- Takes the first reduction from a servo motor, 5.125 : 1. Datum: the case's deck, z up, on the wheel's own axis.
- Motor pinion: 8 teeth, module 0.3, 20°, profile shift +0.65, axis 7.35 mm away, teeth from z −0.5 to 1.0; up to 22,000 rpm.
- The wheel drives a steel pinion on the same axis: 10 teeth, module 0.3, shift +0.65. The pinion's end starts at z 0.2, and its teeth there are turned down to 3.4 mm.
- Room: the next wheel passes at z 1.1; the side walls stand 6.5 mm from the axis. The output shaft, 3.9 mm thick here, passes with its axis 8.4 mm away.
- Torque passed on: 0.022 N m at stall, losses further on included, with constant quick reversals.
- The moulded case may bring the two axes 0.06 mm too close.
- Greased. 20,000 a year.

The ratio asks for 41 teeth. Without profile shift they would measure 12.9 mm over the tips and pass the walls by 0.05 mm, and they would touch the output shaft. A shift of −0.65 balances the motor pinion's, keeps the 7.35 mm centres, and brings the wheel down to 12.51 mm, 0.2 mm clear of the shaft.

It reverses at over 4,000 rpm, so low inertia matters more than strength. The tooth force is only 22 N mm / 6.15 mm = 3.6 N. A disc of aluminium 7075, 0.6 mm thick, carries that at about a third of steel's weight. It also leaves 0.3 mm to the wheel above.

The hole is broached to the pinion's own tooth shape, 0.01 mm tight. The press only centres; the ten flanks carry the torque.

Each tooth is thinned by 0.045 mm, so the mesh still turns when the centres come out 0.06 mm short. The teeth are hobbed.

The model, in CadQuery:

```python
"""First wheel. Origin: its lower face, 0.2 mm above the case's deck."""

from math import acos, cos, degrees, pi, radians, sin, tan
import cadquery as cq

FAST_MODULE = 0.3
PINION_TEETH = 10
WHEEL_TEETH = 41
FAST_SHIFT = 0.65
PRESSURE_ANGLE, BACKLASH = 20, 0.01  # off each tooth of the pinions
WHEEL_BACKLASH = 0.045
WHEEL_D = FAST_MODULE * (WHEEL_TEETH + 2 - 2 * FAST_SHIFT)
STUB_D = 3.4
STUB_PILOT = 2.8
STUB_FIT = 0.01  # a light press that only centres: the stub's flanks carry the torque
FIRST_T = 0.6


def polar(r, angle):
    return r * cos(radians(angle)), r * sin(radians(angle))


def gear_outline(module, teeth, shift, tip_d, root_d=None, backlash=BACKLASH):
    """Involute spur teeth, the first of them on +x."""
    alpha, pitch_r = radians(PRESSURE_ANGLE), module * teeth / 2
    base_r, tip_r = pitch_r * cos(alpha), tip_d / 2
    root_r = root_d / 2 if root_d else pitch_r - module * (1.25 - shift)
    foot_r = max(base_r, root_r)
    thickness = module * (pi / 2 + 2 * shift * tan(alpha)) - backlash

    def half_angle(r):
        roll = acos(min(1, base_r / r))
        return degrees(thickness / (2 * pitch_r) + tan(alpha) - alpha - tan(roll) + roll)

    mid_r, pitch = (foot_r + tip_r) / 2, 360 / teeth
    foot, mid, tip = half_angle(foot_r), half_angle(mid_r), half_angle(tip_r)
    outline = cq.Workplane("XY").moveTo(*polar(foot_r, -foot))
    for k in range(teeth):
        a = k * pitch
        outline = (
            outline.threePointArc(polar(mid_r, a - mid), polar(tip_r, a - tip))
            .threePointArc(polar(tip_r, a), polar(tip_r, a + tip))
            .threePointArc(polar(mid_r, a + mid), polar(foot_r, a + foot))
        )
        if foot_r > root_r:
            outline = outline.lineTo(*polar(root_r, a + foot))
        outline = outline.threePointArc(
            polar(root_r, a + pitch / 2), polar(root_r, a + pitch - foot)
        )
        if foot_r > root_r:
            outline = outline.lineTo(*polar(foot_r, a + pitch - foot))
    return outline.close()


def wheel_outline():
    return gear_outline(FAST_MODULE, WHEEL_TEETH, -FAST_SHIFT, WHEEL_D, backlash=WHEEL_BACKLASH)


def stub_hole():
    return gear_outline(FAST_MODULE, PINION_TEETH, FAST_SHIFT, STUB_D - STUB_FIT, STUB_PILOT)


wheel = wheel_outline().extrude(FIRST_T).cut(stub_hole().extrude(FIRST_T))

result = wheel
```
